Water thrown up from the street can reach the underside of a motor that hangs in a prosthetic shank. We want a simple shield there, 500 a year.

Looking up at it, zero is the axis of the ram behind the motor. The motor's axis lies 35.6 mm ahead. Its case is 30 mm in diameter and ends flat; a sealed encoder housing, 24 in diameter and 6 long, sticks out of that end. The ram with its rubber cuff is 24.2 mm in diameter and slides past. Frame plates stand 18 to either side, and a block closes the front at 55. On both sides of the ram the floor of the rear cover begins 6.7 ahead of zero and runs back, 2.2 mm below the motor's end face; the shield should lap over it.

Motor and ram rock together by less than a degree. There is no load but water and heat: the air has 0 to 45 °C, and in the hardest walking the motor's case comes to some 95 °C.

All that is asked can be done by a flat piece, so it is cut from 1 mm polycarbonate sheet, with no mould. PC is tough, keeps its shape to some 130 °C, so that it bears the motor's heat, and doesn't mind splashes.

A hole of 24.3 mm slips over the encoder's housing and centres the sheet; the rim of the motor's end face round it, nearly 3 mm wide, is where it is bonded. An alkoxy-curing silicone bears the heat there and doesn't attack PC. The housing stands 5 mm out below the sheet, which it may, as it is sealed. The sheet is 35 mm wide and so leaves 0.5 mm to each frame plate, which is enough because the motor rocks along the plates and not toward them.

At the back a notch of 13.5 mm radius goes round the ram with 1.4 mm to spare. The two legs beside it reach to 5 mm ahead of the ram's axis, so they lap the cover's floor by 1.7 mm and stay 1.2 mm above it: water runs off, and nothing rubs. The front edge, at 50.5 mm, stops clear of the block.

The part in build123d (millimetres):

```python
"""Splash guard. Bonded to the motor's end, it shuts the gap between the frames and laps over the main cover's floor."""

from build123d import *

BELT_CENTRES = 35.64
ENCODER_D = 24
GUARD_HALF, GUARD_REAR, GUARD_FRONT, GUARD_NOTCH, GUARD_THICK = 17.5, 5, 50.5, 13.5, 1


def rounded(corners):
    """A face from (x, y) or (x, y, radius) corners."""
    with BuildSketch() as sketch:
        with BuildLine():
            Polyline(*(corner[:2] for corner in corners), close=True)
        make_face()
        for corner in (corner for corner in corners if len(corner) > 2):
            fillet(sketch.vertices().sort_by_distance(corner[:2])[0], corner[2])
    face = sketch.face()
    return face if face.normal_at().Z > 0 else -face


with BuildPart() as part:
    with BuildSketch():
        add(rounded([(GUARD_HALF, GUARD_REAR, 1), (GUARD_HALF, GUARD_FRONT, 1), (-GUARD_HALF, GUARD_FRONT, 1), (-GUARD_HALF, GUARD_REAR, 1)]))
        Circle(GUARD_NOTCH, mode=Mode.SUBTRACT)
        with Locations((0, BELT_CENTRES)):
            Circle(ENCODER_D / 2 + 0.15, mode=Mode.SUBTRACT)
    extrude(amount=GUARD_THICK)

result = part.part
```
